A field robot's battery and electronics stand on a flat rectangular frame. This part closes the frame at the front and again at the rear.

- It joins two side members of 50.8 mm square tube with 3.2 mm walls. Their outer faces are 786 mm apart, and their ends are cut at 45 degrees, long side outward.
- Its top must lie flush with theirs, because a 1.5 mm floor sheet, held down along the side members, rests on all four.
- It must keep the frame square, and carry 1 kN at its middle, the weight of a 100 kg implement leaning on the frame.
- Rain and washing water must not get inside.
- 50 are needed a year.

The side members already fix the corner: a matching 45 degree cut closes both tubes with one weld and leaves no open end for water. So I use the same 50.8 mm square tube, sawn to 786 mm over its long side.

The load asks little of it. Over 735 mm between the side members' axes, 1 kN at the middle gives 184 N m. With a section modulus of about 8,500 mm³ that is 22 MPa, far below what S355 allows. A thinner wall would carry it too, but then the walls would not match at the mitre, and the shop would stock another tube for 50 short pieces.

There are no holes. The floor is held along the side members, so this piece needs only two saw cuts, and it is powder-coated with the welded frame.

CAD program (FreeCAD, mm):

```python
"""Frame end."""

import FreeCAD as App
import Part
from FreeCAD import Vector

TUBE, WALL = 50.8, 3.2
FRAME_W = 786


def bar(w, h, length, radius):
    """A bar along x, centred on the origin, with rounded long edges."""
    box = Part.makeBox(length, w, h, Vector(-length / 2, -w / 2, -h / 2))
    return box.makeFillet(radius, [e for e in box.Edges if e.BoundBox.XLength > length / 2])


def tube(w, h, wall, length):
    corner = 2 * wall
    return bar(w, h, length, corner).cut(bar(w - 2 * wall, h - 2 * wall, length, corner - wall))


def mitre(shape, length):
    """Cuts both ends of a tube along x at 45 degrees; +y is its long side."""
    for s in (-1, 1):
        points = [Vector(s * (length - TUBE) / 2 + s * u, v, -TUBE) for u, v in ((-TUBE, -TUBE), (TUBE, -TUBE), (TUBE, TUBE))]
        face = Part.Face(Part.makePolygon(points + points[:1]))
        shape = shape.cut(face.extrude(Vector(0, 0, 2 * TUBE)))
    return shape


end = mitre(tube(TUBE, TUBE, WALL, FRAME_W), FRAME_W)

result = end
Part.show(result)
```
